Two rods pull each finger of a toy robot hand closed and push it open again. This is the rod on the thumb side; 300 a year.

Datum, with the finger straight: X forward from the knuckle's axis, Y from the finger's middle toward the thumb, Z up from the finger's underside.
- Rear end: 2 mm pin at (X −10.7, Z 2.0), in a slot from Y 1.9 to Y 4.2 that is open at the front.
- Front end: 2 mm pin at (20.3, 2.1), in a recess from Y 2.8 to Y 4.7, with 2.4 mm of radius round the pin.
- Between them it runs under the palm and the finger's root, where the ceiling is at Z 2.9 and the palm's side wall at Y 4.2. It may not hang below Z 0.
- The user pulls the pair with 10 N, at times with 30 N. This rod then carries 16 N.

Height is the tight limit, so the rod is 2.6 mm high and leaves 0.3 mm under the ceiling. Only the eyes rise above that, where their slots give room.

The rear slot lies further in than the front one. The rod is 1.9 mm thick at the rear and steps outward between X 14 and X 17.5, in front of the palm's wall, to an eye 1.5 mm thick.

At 16 N the thin front part sees 4 MPa direct. The 0.7 mm step adds at most 16 × 0.7 / 0.98 = 11 MPa. The pins lie 0.75 mm above the rod's middle, which adds 16 × 0.75 / 1.69 = 7 MPa. That makes 22 MPa, about half of what PLA carries along its layers.

To get that strength I print it solid on its straight lower edge, so that the pull follows the layers. The holes then lie flat, and are drilled to 2.05 mm for free-running pins.

The part in build123d (millimetres):

```python
"""Left pull rod. The pull rod on the thumb side of a finger."""

import cmath
import math
from build123d import *

LEAD, EYE_LEAD = 0.3, 0.2  # lead-in chamfers; this rod has the smaller, at both mouths of its rear eye and at the outer mouth of its front eye
RUN_HOLE = 2.05  # drilled right through; the pins slide in by hand, and the rod's neighbours keep them in
DRILL_POINT = 0.3  # length of a drill's point over its diameter
ROD_REAR, ROD_FRONT = (-10.7, 2), (20.3, 2.1)  # pull rod: crosshead to middle segment
TOP = 10
ROD_Y, ROD_EYE_Y, ROD_JOG, ROD_H, ROD_NECK_R = (2.1, 4), (3, 4.5), (14.3, 17.5), 2.6, 2
ALONG_Y = dict(dir=(0, 1, 0))


def side(y):
    """The plane of a side view (X, Z) at y."""
    return Plane.XZ.offset(-y)


def outline(plane, *corners):
    """A closed outline, counter-clockwise through points (u, v) and round circles (u, v, r); a negative r is a hollow."""
    spots = [(complex(*c[:2]), c[2] if len(c) > 2 else 0) for c in corners]
    ahead = spots[1:] + spots[:1]
    normals = [(q - p) / abs(q - p) * cmath.exp(-1j * math.acos((r - s) / abs(q - p))) for (p, r), (q, s) in zip(spots, ahead)]
    uv = lambda c: (c.real, c.imag)
    with BuildSketch(plane) as sketch:
        with BuildLine():
            for (p, r), (q, s), before, n in zip(spots, ahead, normals[-1:] + normals, normals):
                if r:
                    sweep_by = math.copysign(cmath.phase(n / before if r > 0 else before / n) % math.tau, r)
                    ThreePointArc(uv(p + r * before), uv(p + r * before * cmath.exp(0.5j * sweep_by)), uv(p + r * n))
                Line(uv(p + r * n), uv(q + s * n))
        make_face()
    return sketch.sketch


def bore(at, y0, y1, d, lead=LEAD, blind=False):
    """A pivot hole along Y, entered at y0 through a lead-in; a blind one ends in the drill's point."""
    r, depth = d / 2, abs(y1 - y0)
    mouth = Plane((at[0], y0, at[1]), x_dir=(0, math.copysign(1, y1 - y0), 0), z_dir=(1, 0, 0))
    with BuildPart() as hole:
        revolve(outline(mouth, (0, 0), (depth + blind * DRILL_POINT * d, 0), (depth, r), *dict.fromkeys([(lead, r), (0, r + lead)])), Axis(mouth.origin, mouth.x_dir))
    return hole.part


def through(at, y0, y1, d, lead=LEAD):
    """A pivot hole along Y with a lead-in at both mouths."""
    with BuildPart() as hole:
        add(bore(at, y0, y1, d, lead))
        add(bore(at, y1, y0, d, lead))
    return hole.part


(near, far), (start, end) = zip(ROD_Y, ROD_EYE_Y), ROD_JOG
with BuildPart() as part:
    extrude(outline(side(near[0]), (*ROD_REAR, ROD_REAR[1]), (*ROD_FRONT, ROD_FRONT[1]), *[(x, ROD_H + ROD_NECK_R, -ROD_NECK_R) for x in (ROD_FRONT[0] - 3.4, ROD_REAR[0] + 3.2)]), far[1] - near[0], **ALONG_Y)
    extrude(outline(Plane.XY, (-15, near[0]), (start, near[0]), (end, near[1]), (25, near[1]), (25, far[1]), (end - 0.4, far[1]), (start - 0.4, far[0]), (-15, far[0])), TOP, dir=(0, 0, 1), mode=Mode.INTERSECT)
    add(through(ROD_REAR, *ROD_Y, RUN_HOLE, EYE_LEAD), mode=Mode.SUBTRACT)
    add(bore(ROD_FRONT, far[1], near[0], RUN_HOLE, EYE_LEAD), mode=Mode.SUBTRACT)

result = part.part
```
